Near each edge of an aluminium strip, a stamping die cuts a vee-shaped opening that shapes the ends of two neighbouring slats. The punch for it has the corner points (0, −16), (35, 8), (29.5, 16), (0, −4), (−29.5, 16) and (−35, 8) mm, which may be rounded up to 4 mm. Its back rests on a hard plate at height 0 and can be reached through it from behind. A plate from 0 to 30 mm holds it sideways, and a sprung plate slides along it further up. With the die shut, the near face of the 0.5 mm strip is at 69.5 mm, and the punch should enter the die opening by about 1 mm. Cutting takes 70 N per mm of edge, and up to a fifth of that pulls back on the return. Four are needed a year, and their edges will be reground.

With rounded corners the edge is about 168 mm long, so the cut takes 168 x 70 = 12 kN. On roughly 710 mm² of back face that is only 17 MPa; wear decides the material. D2 hardened to 60 HRC keeps its edge.

The section is the same from back to tip. It can be wire cut in one pass after hardening, and grinding the end never changes the opening. Corners have a 3.5 mm radius. The height is 69.5 + 0.5 + 1 = 71 mm.

The arms are just under 10 mm wide. An M5 thread in the middle of each leaves 2.4 mm of wall; M8 would leave 0.9 mm. Two M5 screws from behind carry the 2.4 kN return pull, about 85 MPa in each. Their holes are threaded 12 mm deep before hardening.

The part in FreeCAD (millimetres):

```python
"""Vee punch, on its back at z = 0."""

import FreeCAD as App
import Part
from FreeCAD import Vector

STRIPPER_T = 35
BACKING_T, PLATE_T = 16, 30
STROKE, RESERVE = 9.5, 4.5
TRAVEL = STROKE + RESERVE
PLATE_TOP = BACKING_T + PLATE_T
STRIPPER_Z = PLATE_TOP + TRAVEL
FACE = STRIPPER_Z + STRIPPER_T
FLUSH_H = FACE - STROKE - BACKING_T  # a tool this high is level with the stripper face when the die is shut
CUT = 1.5  # reach past that level: through the strip and 1 into the die
CORNER_R = 3.5
CORE = {5: 4.2, 6: 5, 8: 6.8, 10: 8.5, 12: 10.2, 16: 14, 24: 21}  # tap drills
RUN_OUT = {5: 2.5, 6: 3, 8: 4, 10: 5, 12: 6, 24: 9}  # drilled beyond a blind thread
PUNCH_THREAD = {5: 12, 8: 17, 10: 17}

outline = [(0, -16), (35, 8), (29.5, 16), (0, -4), (-29.5, 16), (-35, 8)]
reach, thread = CUT, 5
fixings = [(-18, 2.3), (18, 2.3)]  # screws from behind


def holes(shape, places, d, depth):
    for x, y in places:
        shape = shape.cut(Part.makeCylinder(d / 2, depth, Vector(x, y, 0)))
    return shape


def tapped(shape, places, d, depth):
    shape = holes(shape, places, CORE[d], depth + RUN_OUT[d])
    return holes(shape, places, d, depth)


height = FLUSH_H + reach
profile = Part.makePolygon([Vector(x, y, 0) for x, y in outline + outline[:1]])
punch = Part.Face(profile).extrude(Vector(0, 0, height))

# round corners
corners = [e for e in punch.Edges if abs(e.CenterOfMass.z - height / 2) < 0.01]
punch = punch.makeFillet(CORNER_R, corners)

result = tapped(punch, fixings, thread, PUNCH_THREAD[thread])
Part.show(result)
```
